The hood over a dicing blade has a viewing opening in its left side wall. Please design the pane that closes it. The operator looks in at the cut, but must not be able to put a hand through, and nothing thrown off by the blade may come out.

The opening is 135 mm long and 75 mm high, with 5 mm corner radii. The wall is cast polyurethane, 4 mm thick. Its inner face is flat, and stays flat for 6 mm past the opening above and for more on the other sides.

The blade is 55.56 mm across and turns at 40,000 rpm, which is 116 m/s at the rim. Its exposed edge is a nickel ring 1 mm wide and 0.04 mm thick. Inside, the pane is hit by water and silicon dust all day at 20 to 25 °C. The saw is built 80 times a year.

The pane has to stop a broken blade edge, so I first look at the energy. The whole exposed ring weighs π × 54.6 × 1 × 0.04 mm³ × 8.9 mg/mm³ = 61 mg. At 116 m/s that is 0.5 × 0.000061 × 116² = 0.4 J. Polycarbonate 3 mm thick takes this without splintering, and acrylic is more brittle.

The pane sits on the inside of the wall. A fragment then presses it onto its seat, whereas a pane outside would be pushed off its glue.

It measures 146 × 86 mm, which laps the opening by 5.5 mm all round and just stays on the flat part of the wall above. That gives about 2,400 mm² of bond, with no screw holes from which cracks could start. The corners have a radius of 8 mm.

A flat pane suits the flat wall, so it is simply routed from tinted sheet and bonded in. A laser would char the edges of polycarbonate this thick.

The model, in build123d:

```python
"""Side pane. Bonded behind the opening in the hood's left wall, so that a shard presses it onto its seat.
x = 0 is the bonded face, and x runs into the hood. y (to the rear) and z (up) count from the saw's origin, not from the opening."""

from build123d import *

X, Y, Z = Vector(1, 0, 0), Vector(0, 1, 0), Vector(0, 0, 1)
PLATE = 3
TIER_TOP = 1066
HUMP_TOP = 1166
SIDE_WINDOW_Y, SIDE_WINDOW_Z, PANE_LAP = (-330, -195), (TIER_TOP + 12, HUMP_TOP - 13), 5.5  # the opening in the hood's left wall, and the pane's lap round it
ADD = Mode.ADD


def prism(axis, span, corners, mode=ADD):
    """Extrudes an outline of corners (u, v) or (u, v, radius) over span. u, v are y, z along X; x, z along Y; x, y along Z."""
    plane = Plane.YZ.offset(min(span)) if axis == X else Plane.XZ.offset(-min(span)) if axis == Y else Plane.XY.offset(min(span))
    with BuildSketch(plane) as outline:
        Polygon(*[corner[:2] for corner in corners], align=None)
        for u, v, radius in (corner for corner in corners if len(corner) == 3 and corner[2]):
            fillet(outline.vertices().sort_by_distance((u, v, 0))[0], radius)
    extrude(outline.sketch, amount=max(span) - min(span), dir=axis, mode=mode)


def block(xs, ys, zs, mode=ADD, r=0, axis=Z):
    """A box between limits; its edges along axis have the radius r."""
    span, us, vs = (xs, ys, zs) if axis == X else (ys, xs, zs) if axis == Y else (zs, xs, ys)
    prism(axis, span, [(us[i], vs[k], r) for i, k in ((0, 0), (1, 0), (1, 1), (0, 1))], mode)


with BuildPart() as pane:
    block((0, PLATE), *[(low - PANE_LAP, high + PANE_LAP) for low, high in (SIDE_WINDOW_Y, SIDE_WINDOW_Z)], r=8, axis=X)

result = pane.part
```
